A diffusion pump hangs under its vacuum chamber by this one part. Its upper face seals to the chamber, and four claw clamps hold it.

The chamber side is ISO-K 63: 95 mm outside, 12 mm thick, a 70 mm recess for the centring ring, and a claw groove in the back from 80 to 90 mm diameter, 2 mm deep. Measured down from the seal face, the pump's sheet-metal neck begins at 22 mm, 80 mm outside and 77 inside.

For cleaning, a jet stack with a 69 mm foot, its upper edge rounded 4.5 mm, is lifted straight out through the opening, so nothing may catch it on the way up. The pump weighs 6 kg at most. Inside is high vacuum, outside 1 bar. After joining, the body is brazed in a vacuum furnace. We need 400 a year.

Everything here is round and the seal face matters most, so the collar is turned, with face and bore finished in one chucking. The steel is 304L, because it is welded and then cools slowly in the furnace.

The ISO-K recess is bored straight through at 70 mm for the first 17 mm. It centres the ring and passes the 69 mm foot with 0.5 mm a side. A 1 mm chamfer on the bore's lower edge guides the foot in as the stack comes up. It leaves a flat ledge 2.5 mm wide, and in the 77 mm neck below the foot can stand 4 mm off centre. Even then its flat top reaches only 34.5 − 4.5 + 4 = 34 mm from the axis, inside the bore's 35 mm, so the foot meets the ledge on its round and can be eased in.

Below that, the bore opens to 77 mm for the last 5 mm. The neck there is 1.5 mm thick, like the sheet it is butt welded to from inside. Carrying the 70 mm bore down would set a 5 mm wall against thin sheet.

Weight is a small load: 59 N over π × 78.5 × 1.5 = 370 mm² is 0.16 MPa. The rim also has a groove 3 mm wide and 1.5 mm deep.

CAD program (CadQuery, mm):

```python
"""Inlet collar. Counterbored to the neck's wall, and butt welded to it from inside."""

import cadquery as cq

EDGE = 0.3  # chamfer on turned edges
HEIGHT, INLET_D, INLET_T = 340, 95, 12
INLET_BORE, INLET_BORE_L = 70, 17
INLET_LEAD_IN = 1
CLAW_D, CLAW_DEEP = 90, 2  # claw groove
RIM_GROOVE_AT, RIM_GROOVE_W, RIM_GROOVE_DEEP = 4.5, 3, 1.5
WALL = 1.5
NECK_R = 40
NECK_Z = 318


rim, bore, back, end = INLET_D / 2, INLET_BORE / 2, -INLET_T, NECK_Z - HEIGHT
root, near, far = rim - RIM_GROOVE_DEEP, RIM_GROOVE_W / 2 - RIM_GROOVE_AT, -RIM_GROOVE_W / 2 - RIM_GROOVE_AT

result = (
    cq.Workplane("XZ")
    .polyline([
        (bore, -EDGE), (bore + EDGE, 0),
        (rim - 0.5, 0), (rim, -0.5),
        (rim, near + EDGE), (rim - EDGE, near),
        (root, near), (root, far),
        (rim - EDGE, far), (rim, far - EDGE),
        (rim, back + 0.5), (rim - 0.5, back),
        (CLAW_D / 2, back), (CLAW_D / 2, back + CLAW_DEEP), (NECK_R, back + CLAW_DEEP),
        (NECK_R, end), (NECK_R - WALL, end), (NECK_R - WALL, -INLET_BORE_L),
        (bore + INLET_LEAD_IN, -INLET_BORE_L), (bore, -INLET_BORE_L + INLET_LEAD_IN),
    ])
    .close()
    .revolve(360, (0, 0, 0), (0, 1, 0))
)
```
